Seal the two belt covers on a robot's wrist unit. Each cover is screwed to a flat machined face, and one gasket should fit both sides: 300 a year. The covers keep splashes out and belt dust in, and some grease may reach the seal. They come off for service.

Datum: the bend axis, with x along the unit. The faces end in a 55 mm radius round the axis, then widen to 58 mm either side at x = 250 and 63 mm at x = 350, where they stop. Tightened, the cover stands 0.8 mm off the face.

Keep clear of a round drive 84 mm across on the axis, and of a belt within 25 mm of the middle line as far as x = 300. A motor bay opens from x = 126 to 338, 40 mm either side.

M3 screws: (-49, 0), (0, ±49), (108, ±50), (252, ±52), (328, ±55). M5 screws: (33, ±44), (77, ±44).

The 0.8 mm gap suits a 1 mm sheet, squeezed by a fifth. NBR stands grease and springs back after the cover has been off, but plain solid NBR will not do. Rubber keeps its volume: squeezed from 1 to 0.8 mm, the 11.5 mm band round the nose grows to 14.4 mm, about 1.4 mm more at each edge. The gasket is therefore 1 mm NBR-bonded cork sheet, whose cork gives way within the thickness. It springs back less fully than solid rubber, so one that has stayed flat or cracked is replaced while the cover is off. A flat sheet needs no mould, so it is cut by laser, with its holes, in one pass.

The outer edge follows the faces about 0.5 mm inside their rim. Solid rubber would be pinched out about 0.9 mm past the rim at the nose; the cork sheet spreads far less, which is what this small margin needs. Inside, an 86 mm circle clears the round drive. A slot 72 mm wide runs on to x = 338 for the belt; beside the motor bay the sheet overhangs the opening by 4 mm.

What is left is a closed band. It is narrowest, at about 11 mm, round the nose and across the far end, and 19 to 26 mm along the sides. All thirteen screws pass through it, in 3.4 and 5.5 mm holes, so they also hold it in place while the cover goes on.

The outline is the same above and below the middle line, so the gasket turned over fits the other side.

CAD program (OpenSCAD, mm):

```openscad
// Side gasket, cut from NBR-bonded cork sheet; solid rubber would be squeezed out past the rim.

$fn = 192;

eps = 0.01;

FORK_SECTIONS = [[0, 57], [250, 60], [350, 65]];
BAY = [126, 338];
SIDE_GASKET = 1;
SIDE_POCKET = 36;
RIM_SCREWS = [
    [-49, 0],
    for (p = [[0, 49], [108, 50], [252, 52], [328, 55]], s = [1, -1]) [p[0], s * p[1]]
];
CHEEK_SCREWS = [for (x = [33, 77], s = [1, -1]) [x, s * 44]];
CLEARANCE = [[3, 3.4], [4, 4.5], [5, 5.5], [6, 6.6], [8, 9], [10, 11], [14, 15.5]];
BEND_REDUCER_OUTER = 84;
RIM_INSET = 2.5;

module rectangle(wide, high, radius = 0, x = 0, y = 0) {
    translate([x, y])
        offset(r = radius)
            offset(delta = -radius)
                square([wide, high], center = true);
}

module holes(h, spots) {
    for (spot = spots)
        translate(spot)
            circle(d = lookup(h, CLEARANCE));
}

module outer() {
    nose = FORK_SECTIONS[0][1] - RIM_INSET;
    knee = FORK_SECTIONS[1][0];
    high = FORK_SECTIONS[1][1] - RIM_INSET;
    end = FORK_SECTIONS[2][0] - 1;
    tail = FORK_SECTIONS[2][1] - RIM_INSET;

    circle(r = nose);
    polygon([
        [0, -nose], [knee, -high], [end, -tail],
        [end, tail], [knee, high], [0, nose]
    ]);
}

module side_gasket_outline() {
    difference() {
        outer();
        circle(d = BEND_REDUCER_OUTER + 2);
        rectangle(BAY[1], 2 * SIDE_POCKET, 5, BAY[1] / 2);
        holes(3, RIM_SCREWS);
        holes(5, CHEEK_SCREWS);
    }
}

linear_extrude(height = SIDE_GASKET)
    side_gasket_outline();
```
